At the end of a robot's upper arm, two servos have to stand side by side so that the elbow axis lies 300 mm from the shoulder axis and 60 mm off the beam's centre line. The beam is slotted aluminium profile, 40 mm wide along the joint axes and 20 deep, ends at 296 mm, and has a slot for M5 nuts in each narrow side, with 5.3 mm holes in its floor at 270 and 285; the servos' feet face the beam 44.75 mm from the elbow axis, the pair is 90 mm wide and 33.5 mm long along the beam, and its M2.5 holes, 4 mm deep, lie at 290 and 310 mm, 15 and 31 mm each side of the centre line. The elbow carries 6.2 N·m with full payload, the joint must not work loose, and the yearly need is 100.

Beam lugs, a motor seat and walls in three directions make this a poor shape for sheet, and 100 a year won't pay for a mould. Sintered PA12 makes it in one piece.

The seat is a 5.25 mm plate on the beam's face, widening from the lugs to the pair. Walls of 2.8 mm rise 16.75 mm round the outer ends of the cases with 0.3 mm of play. A stop wall meets the beam's end, and lugs reach down both its sides.

Nylon creeps under a tight screw, so no screw clamps it. The eight M2.5 screws bear on flanged aluminium sleeves bedded in epoxy, in 4.6 mm holes through a 2.3 mm floor. Their pockets open toward the beam and are deep enough for the heads to clear it. Four larger sleeves are pressed into reamed 10 mm seats in the lugs for the M5 screws. Those are 15 mm apart, so 6.2 N·m puts about 207 N on each.

The part in FreeCAD (millimetres):

```python
"""Elbow cradle. Stands the elbow pair on the end of the upper beam."""

import FreeCAD as App
import Part
from FreeCAD import Vector

UPPER_ARM, ELBOW_OFFSET = 300, 60
FIT = 0.15
BEAM_SLEEVE_HOLE = 10  # reamed seat
SLEEVE, BEAM_SLEEVE = dict(length=2.5, flange=7), dict(length=4.5)
SLEEVE_L = SLEEVE["length"]
SLEEVE_POCKET = SLEEVE["flange"] + 0.4
SLEEVE_HOLE, SLEEVE_BED = 4.6, 0.2
SLEEVE_FLOOR = SLEEVE_L - SLEEVE_BED
LARGE = dict(width=33.5, length=58.5, depth=44, nose=13.75, side_depth=(14, 30))  # XM540
FOOT_HOLES = 20  # across the large case's end
PAIR_GAP = 2  # between the backs of a servo pair
LARGE_TAIL = LARGE["length"] - LARGE["nose"]
PAIR_CASE = PAIR_GAP / 2 + LARGE["depth"]
BEAM_H = 20
BEAM_W = 40
UPPER_BEAM_END = 296
LUG_Y = BEAM_W / 2 + BEAM_SLEEVE["length"]  # outside of the lugs that clasp a beam
CRADLE_Z0, CRADLE_Z1, CRADLE_WALL, CRADLE_TOP, CRADLE_LOW, CRADLE_RAKE, CRADLE_RETURN = 254, 317, 2.8, 32, -12, 8, 9
CRADLE_SCREWS = (270, 285)


def prism(points, along):
    """A polygon, extruded along a vector."""
    return Part.Face(Part.makePolygon([*points, points[0]])).extrude(along)


def both_sides(half):
    """Completes an outline from its half at positive u."""
    return [*half, *[(-u, v) for u, v in reversed(half)]]


SIDES = (1, -1)
PAIR_FEET = [(a * FOOT_HOLES / 2, s * (PAIR_CASE - deep)) for s in SIDES for deep in LARGE["side_depth"] for a in SIDES]

under, seat, inner = BEAM_H / 2, ELBOW_OFFSET - LARGE_TAIL, PAIR_CASE + 2 * FIT
outer, near = inner + CRADLE_WALL, UPPER_ARM - LARGE["width"] / 2 - 2 * FIT
front, lug = near - CRADLE_WALL, LUG_Y - BEAM_W / 2 - FIT
feet = [(y, UPPER_ARM + z) for z, y in PAIR_FEET]

back = both_sides([(LUG_Y, CRADLE_Z0), (outer - 2, front), (outer, front + 2), (outer, CRADLE_Z1)])
cradle = prism([Vector(under, y, z) for y, z in back], Vector(seat - under, 0, 0))

parts = []
for s in SIDES:
    wall = [(outer - CRADLE_RETURN, front), (outer - 2, front), (outer, front + 2), (outer, CRADLE_Z1), (inner, CRADLE_Z1), (inner, near), (outer - CRADLE_RETURN, near)]
    parts.append(prism([Vector(seat, s * y, z) for y, z in wall], Vector(CRADLE_TOP - seat, 0, 0)))
    gusset = [(under, s * LUG_Y), (under, s * outer), (CRADLE_LOW + 3, s * LUG_Y)]
    parts.append(prism([Vector(x, y, CRADLE_Z1) for x, y in gusset], Vector(0, 0, -CRADLE_WALL)))
for y in (LUG_Y, lug - LUG_Y):
    cheek = [(under, CRADLE_Z0), (CRADLE_LOW, CRADLE_Z0 + CRADLE_RAKE), (CRADLE_LOW, CRADLE_Z1), (under, CRADLE_Z1)]
    plate = prism([Vector(x, y, z) for x, z in cheek], Vector(0, -lug, 0))
    corners = [e for e in plate.Edges if abs(e.CenterOfMass.x - CRADLE_LOW) < 0.01 and abs(e.Length - lug) < 0.01]
    parts.append(plate.makeFillet(2, corners))
parts.append(Part.makeBox(1.5 * under, 2 * LUG_Y, CRADLE_WALL, Vector(-under / 2, -LUG_Y, UPPER_BEAM_END)))  # the beam's stop
cradle = cradle.multiFuse(parts).removeSplitter()

holes = [Part.makeCylinder(BEAM_SLEEVE_HOLE / 2, 2 * LUG_Y, Vector(0, -LUG_Y, z), Vector(0, 1, 0)) for z in CRADLE_SCREWS]
for y, z in feet:
    holes.append(Part.makeCylinder(SLEEVE_HOLE / 2, seat - under, Vector(under, y, z), Vector(1, 0, 0)))
    holes.append(Part.makeCylinder(SLEEVE_POCKET / 2, seat - under - SLEEVE_FLOOR, Vector(under, y, z), Vector(1, 0, 0)))
for hole in holes:
    cradle = cradle.cut(hole)

result = cradle.removeSplitter()
Part.show(result)
```
